A drone's slide-in battery pack is an ABS tray 26.4 mm wide with 1.1 mm walls, and this piece closes it for good; count x from the pack's front face, y from its middle and z from the tray's rim. A raised cap begins at x 69.4, the pouch cell's top lies 1.8 mm below the rim from x 16.8 to 68.8 and may swell and grow warm, a charging socket looks out of an 8.4 mm gap in the +y wall at x 8.8 and needs it open up to z −1.8, and a charge lamp shines up at x 14.6, y −8. The drone's tunnel has its roof at z 1.3, with a groove from y 7.9 to 10.1 up to z 2.5, and the pack must enter one way up only. One goes into each of 100,000 packs a year.

Welding closes the pack for good without screws, and it wants like plastics, so the lid is ABS too. It is a flat moulded plate, 1.1 mm thick, whose top passes 0.2 mm under the tunnel's roof. Its underside stays flat over the cell, so all 1.8 mm remains free for swelling. Five slots, 13 x 1.6 mm, let warmth out there.

A rib from y 8.4 to 9.6 stands 1.1 mm above the plate. It runs through the tunnel's groove with 0.5 mm a side. Upside down it meets no groove, and the pack is refused.

Small keys drop 1.2 mm inside the tray's walls and locate the lid for welding. The weld is made by ultrasound, which needs a small ridge to melt: flat on the flat rim the lid would weld unevenly and weakly. So the underside has a ridge 0.3 mm high and 0.6 mm wide at its foot, along the middle of the tray's side and front walls. It stops at the rounded corners, at the charging socket's gap and at the front wall's gap, from y −5.15 to 5.15, where the battery's contact socket lies only 0.2 mm below the rim. The melted ridge spreads over the 1.1 mm wall to a film less than 0.1 mm thick, which leaves over half of the 0.2 mm under the tunnel's roof. A tab reaches 1.8 mm down into the wall's gap and closes it above the charging socket. A 1.8 mm hole shows the lamp. The front upper edge is chamfered, 0.5 mm long and 0.2 mm high, to help the pack find the tunnel.

The model, in CadQuery:

```python
"""Battery lid. Welded onto the case. The origin is the drone's: the pack's front face lies at x = -22.2, and the tray's rim at z = 23.4"""

import math
import cadquery as cq

RIB = 1.0
FINE_DRAFT = 0.6
HAUNCH = [(24.3, 26.6), (39.2, 24.3), (47.2, 13.2)]
TAIL_X = HAUNCH[-1][0]
KEY_HIGH = 1.2
PACK_FRONT = -22.2
PACK_HALF = 13.2
PACK_RIM = 23.4
PACK_WALL = 1.1
PACK_CORNER = 2
LID_LEAD = (0.5, 0.2)
WELD_RIDGE = (0.6, 0.3, 44)  # wide at its foot, high, and the angle of its flanks, which leaves a sharp tip
CONTACT_GAP = 5.15  # half the gap in the tray's front wall
POLARITY_RIB = (-18, -6, 8.4, 9.6)
POLARITY_HIGH = 1.1
PACK_BOARD_AT = (-13.4, 0, 17.4)
PACK_BOARD_SIZE = (14.8, 23.6, 1.0)
PACK_BOARD_TOP = PACK_BOARD_AT[2] + PACK_BOARD_SIZE[2]
USB_X, USB_MOUTH = -13.4, (8.4, 3.2)  # micro-USB B receptacle
CHARGE_LAMP, CHARGE_LAMP_D = (-7.6, -8), 1.8
LID_VENTS = dict(at=(22, 0), size=(13, 1.6), pitch=(7, 1), count=(5, 1))


def drafted(boxes, z0, z1, angle=FINE_DRAFT):
    """Rectangles, each given as x0, x1, y0, y1, extruded from z0 up or down to z1, narrowing by their draft."""
    high = abs(z1 - z0)
    inset = high * math.tan(math.radians(angle))
    prisms = cq.Workplane("XY")
    for x0, x1, y0, y1 in boxes:
        long, wide = x1 - x0, y1 - y0
        # The wedge rises along its plane's y
        base = cq.Plane(
            origin=((x0 + x1) / 2, (y0 + y1) / 2, z0),
            xDir=(1, 0, 0),
            normal=(0, -math.copysign(1, z1 - z0), 0),
        )
        prisms.add(
            cq.Workplane(base).wedge(
                long, high, wide, inset, inset, long - inset, wide - inset,
                centered=(True, False, True),
            )
        )
    return prisms


def paired(x0, x1, y0, y1):
    return [(x0, x1, y0, y1), (x0, x1, -y1, -y0)]


def grille(at, size, pitch, count):
    return (
        cq.Workplane("XY", origin=(*at, PACK_RIM))
        .rarray(*pitch, *count)
        .slot2D(*size, 90)
        .extrude(PACK_WALL)
    )


def pack_lead(z, way, long, high):
    """The chamfer of the nose's lower (+1) or upper (-1) edge, which lies at z."""
    return (
        cq.Workplane("XZ")
        .polyline([(PACK_FRONT + long, z), (PACK_FRONT - long, z + way * 2 * high), (PACK_FRONT - long, z)])
        .close()
        .extrude(PACK_HALF, both=True)
    )


lid = (
    cq.Workplane("XY", origin=(PACK_FRONT, 0, PACK_RIM))
    .box(TAIL_X - 0.05 - PACK_FRONT, 2 * PACK_HALF, PACK_WALL, centered=(False, True, False))
    .edges("|Z and <X")
    .fillet(PACK_CORNER)
)

# A tab closes the notch over the charging socket, and keys drop inside the walls
tab = (USB_X - USB_MOUTH[0] / 2 + 0.1, USB_X + USB_MOUTH[0] / 2 - 0.1, PACK_HALF - PACK_WALL, PACK_HALF)
inner = PACK_HALF - PACK_WALL - 0.1
keys = paired(-8.6, -6.2, inner - RIB, inner) + paired(
    PACK_FRONT + PACK_WALL + 0.1, PACK_FRONT + PACK_WALL + 0.1 + RIB, 7, 10
)
lid = (
    lid.union(drafted([tab], PACK_RIM, PACK_BOARD_TOP + USB_MOUTH[1]))
    .union(drafted(keys, PACK_RIM, PACK_RIM - KEY_HIGH))
    .union(drafted([POLARITY_RIB], PACK_RIM + PACK_WALL, PACK_RIM + PACK_WALL + POLARITY_HIGH, 3))
    .cut(pack_lead(PACK_RIM + PACK_WALL, -1, *LID_LEAD))
)

# The ridge that melts in the weld, along the middle of the tray's walls; it stops at their gaps and corners, and short of the cap
wide, high, slope = WELD_RIDGE
near, far = (PACK_WALL - wide) / 2, (PACK_WALL + wide) / 2  # from the walls' outside
start, end = PACK_FRONT + PACK_CORNER, TAIL_X - 1
ridge = [
    (PACK_FRONT + near, PACK_FRONT + far, CONTACT_GAP, PACK_HALF - PACK_CORNER),
    (PACK_FRONT + near, PACK_FRONT + far, PACK_CORNER - PACK_HALF, -CONTACT_GAP),
    (start, USB_X - USB_MOUTH[0] / 2, PACK_HALF - far, PACK_HALF - near),
    (USB_X + USB_MOUTH[0] / 2, end, PACK_HALF - far, PACK_HALF - near),
    (start, end, near - PACK_HALF, far - PACK_HALF),
]
lid = lid.union(drafted(ridge, PACK_RIM, PACK_RIM - high, slope))

# Vents, and the window of the charge lamp
lamp = cq.Workplane("XY", origin=(*CHARGE_LAMP, PACK_RIM)).circle(CHARGE_LAMP_D / 2).extrude(PACK_WALL)
lid = lid.cut(grille(**LID_VENTS)).cut(lamp)

result = lid
```
